Each machine has three battery sockets, and each needs a support behind its panel: 12,000 a year. A plug is pushed home with 67 N along the socket's centre line, and the socket must not move.

Datum is that centre line where it meets the panel's outer face. The panel is 1.2 thick. It has two 4.5 holes for M4 screws from outside, 10.5 to each side and 14.2 below. The socket is 36.5 wide and 16 high, and starts 5 behind the datum and ends at 53. Two vertical 3.4 holes pass through it on the centre line, 27 and 46 behind; their M3 screws come from above. On the case's floor stands an M3 threaded post, 90 behind, with its top 35.5 below the centre line. There is no access from underneath once the socket is in. Dry indoor air.

The socket needs a shelf 8 below its centre line, tied to the panel in front and the floor behind. One folded strip gives all three: a heel on the panel, the shelf, a leg 80 behind the panel's face, and a foot on the post.

With no access from below, nuts are out. The sheet is therefore 2 mm galvanised steel, thick enough to tap M3 in the shelf and M4 in the heel. The foot has a 3.8 hole, because its screw meets the post across several bends.

The plug's 67 N acts 14.2 above the heel's screws. Even if the foot gave no help, that is 951 N·mm on the 25 mm of sheet left beside the threads, or 57 MPa.

The shelf is 33 wide under the socket and narrows to 14 at the leg. It is blanked in a die and folded. The heel's threads lie close to the bend, so they are drilled and tapped after it.

The model, in FreeCAD:

```python
"""Port bracket. A shelf under a battery connector, from the panel to a leg on the floor; tapped M4 in front and M3 on top. The origin is the brief's datum, with y up and z out of the case"""

import FreeCAD as App
import Part
from FreeCAD import Vector

PLATE_T = 1.2  # the panel
LOOSE = {3: 3.8, 4: 5}  # clearance holes that meet their screws across a bend
STANDOFF_H = 8
MODULE_COVER_AT = (187.5, 43.5)
MODULE_PORT_AT = (186, MODULE_COVER_AT[1])
PORT_SCREWS, PORT_SCREW_DROP = 21, 14.2
PORT_H = 16
PORT_L = 48
PORT_HOLES = (22, 41)
PORT_SETBACK = 5  # the socket's mouth behind the panel's face; its contact blades end 7 from the steel cover that closes an unused socket
PORT_BRACKET_T, PORT_BRACKET_W, PORT_HEEL = 2, 33, 7  # the heel reaches below the panel's screws
PORT_LEG, PORT_LEG_W, PORT_FOOT, PORT_FOOT_SCREW = 80, 14, 15, 90  # the bracket's rear leg, from the panel's outer face
PORT_FOOT_DROP = MODULE_PORT_AT[1] - STANDOFF_H


def across(pitch, at=(0, 0)):
    return [(at[0] - pitch / 2, at[1]), (at[0] + pitch / 2, at[1])]


def folded(path, t, width):
    """Sheet folded square at an inside radius of t, centred on the YZ plane; the metal lies to the left of the path."""
    points = [Vector(0, y, z) for y, z in path]
    lefts = [Vector(1, 0, 0).cross((b - a).normalize()) * t for a, b in zip(points, points[1:])]
    back = [p + a + b for p, a, b in zip(points[1:], lefts, lefts[1:])]
    outline = points + [points[-1] + lefts[-1]] + back[::-1] + [points[0] + lefts[0]]
    section = Part.Face(Part.makePolygon(outline + outline[:1]))
    sheet = section.translated(Vector(-width / 2, 0, 0)).extrude(Vector(width, 0, 0))
    for p, q, a, b in zip(points[1:], back, lefts, lefts[1:]):
        inner, outer = (q, p) if a.cross(b).x > 0 else (p, q)
        for corner, radius in ((inner, t), (outer, 2 * t)):
            bend = [e for e in sheet.Edges if e.CenterOfMass.distanceToPoint(corner) < 1e-4]
            sheet = sheet.makeFillet(radius, bend)
    return sheet


def holes(shape, spots, d, depth, direction):
    return shape.cut([Part.makeCylinder(d / 2, depth, spot, direction) for spot in spots])


def port_screws(at):
    return across(PORT_SCREWS, (at[0], at[1] - PORT_SCREW_DROP))


shelf, sole, toe = -PORT_H / 2, PORT_BRACKET_T - PORT_FOOT_DROP, PORT_LEG + PORT_FOOT
heel = -PORT_SCREW_DROP - PORT_HEEL
bracket = folded([(sole, -toe), (sole, -PORT_LEG), (shelf, -PORT_LEG), (shelf, -PLATE_T), (heel, -PLATE_T)], PORT_BRACKET_T, PORT_BRACKET_W)

# the shelf narrows toward the leg
for side in (-1, 1):
    corners = [
        Vector(side * PORT_BRACKET_W / 2, 0, -PORT_SETBACK - PORT_L),
        Vector(side * PORT_LEG_W / 2, 0, PORT_LEG_W - PORT_LEG),
        Vector(side * PORT_LEG_W / 2, 0, -toe),
        Vector(side * PORT_BRACKET_W / 2, 0, -toe),
    ]
    waste = Part.Face(Part.makePolygon(corners + corners[:1]))
    bracket = bracket.cut(waste.extrude(Vector(0, -PORT_FOOT_DROP, 0)))

# corners of the heel and of the foot, across the sheet's thickness
ends = [
    e for e in bracket.Edges
    if abs(e.Length - PORT_BRACKET_T) < 1e-4
    and (abs(e.CenterOfMass.y - heel) < 1e-4 or abs(e.CenterOfMass.z + toe) < 1e-4)
]
bracket = bracket.makeFillet(PORT_BRACKET_T, ends)

down = Vector(0, -1, 0)
bracket = holes(bracket, [Vector(x, y, 0) for x, y in port_screws((0, 0))], 4, PLATE_T + PORT_BRACKET_T, Vector(0, 0, -1))
bracket = holes(bracket, [Vector(0, 0, -PORT_SETBACK - depth) for depth in PORT_HOLES], 3, 2 * PORT_FOOT_DROP, down)
bracket = holes(bracket, [Vector(0, 0, -PORT_FOOT_SCREW)], LOOSE[3], 2 * PORT_FOOT_DROP, down)

result = bracket
Part.show(result)
```
